- Front layer of a toy robot's ear, one on each side of the head. The ear should look like one solid block.
- Datum: the side of the head, which is flat over a height of 18.6 mm; x outwards, heights from the ear's middle.
- Behind it lies a fixed lug 2.5 mm thick that stands out to x = 7, is 17 mm high and has outer corners of 5 mm radius. Behind that is a rear layer, also 2.5 mm.
- One 2.2 mm screw, 7 mm long under a 4.2 mm head, enters from the front at x = 3.3 and height 0. It cuts its thread in the lug and the rear layer.
- Nothing limits the room in front.
- Load: a child's fingers, 10 N. The layer must not turn round its screw.
- 40,000 a year.

A single screw can't stop a plate from turning, so the head has to. The inner edge is straight over the full 17 mm and lies against the flat side of the head. A twist presses one end of it against the head.

The rest follows the lug, 7 mm out with 5 mm corners, so that the three layers look like one block.

Plywood of 2.5 mm, laser cut, suits the screw: three layers make 7.5 mm, and the 7 mm screw ends 0.5 mm inside the last. Its hole is 2.4 mm. With free passage here, the thread behind pulls this layer tight on the lug. The 4.2 mm head stays 1.2 mm from the side of the head and 1.6 mm from the outer edge.

The model, in FreeCAD:

```python
"""Ear front. Here x counts from the middle of the head, so the side of the head is at x = 26.5; y is the height from the ear's middle."""

import FreeCAD as App
import Part
from FreeCAD import Vector

PLY = 2.5
CLEAR = 2.4
HEAD_W = 53
EAR_H, EAR_OUT, EAR_R, EAR_SCREW = 17, 7, 5, 3.3


def ear(root):
    tip = HEAD_W / 2 + EAR_OUT
    blank = Part.makeBox(tip - root, EAR_H, PLY, Vector(root, -EAR_H / 2, -PLY / 2))
    corners = [
        e for e in blank.Edges
        if abs(e.CenterOfMass.x - tip) < 1e-6 and abs(e.CenterOfMass.z) < 1e-6
        and abs(abs(e.CenterOfMass.y) - EAR_H / 2) < 1e-6
    ]
    return blank.makeFillet(EAR_R, corners)


hole = CLEAR

plate = ear(HEAD_W / 2)
plate = plate.cut(Part.makeCylinder(hole / 2, PLY + 2, Vector(HEAD_W / 2 + EAR_SCREW, 0, -PLY / 2 - 1)))

result = plate
Part.show(result)
```
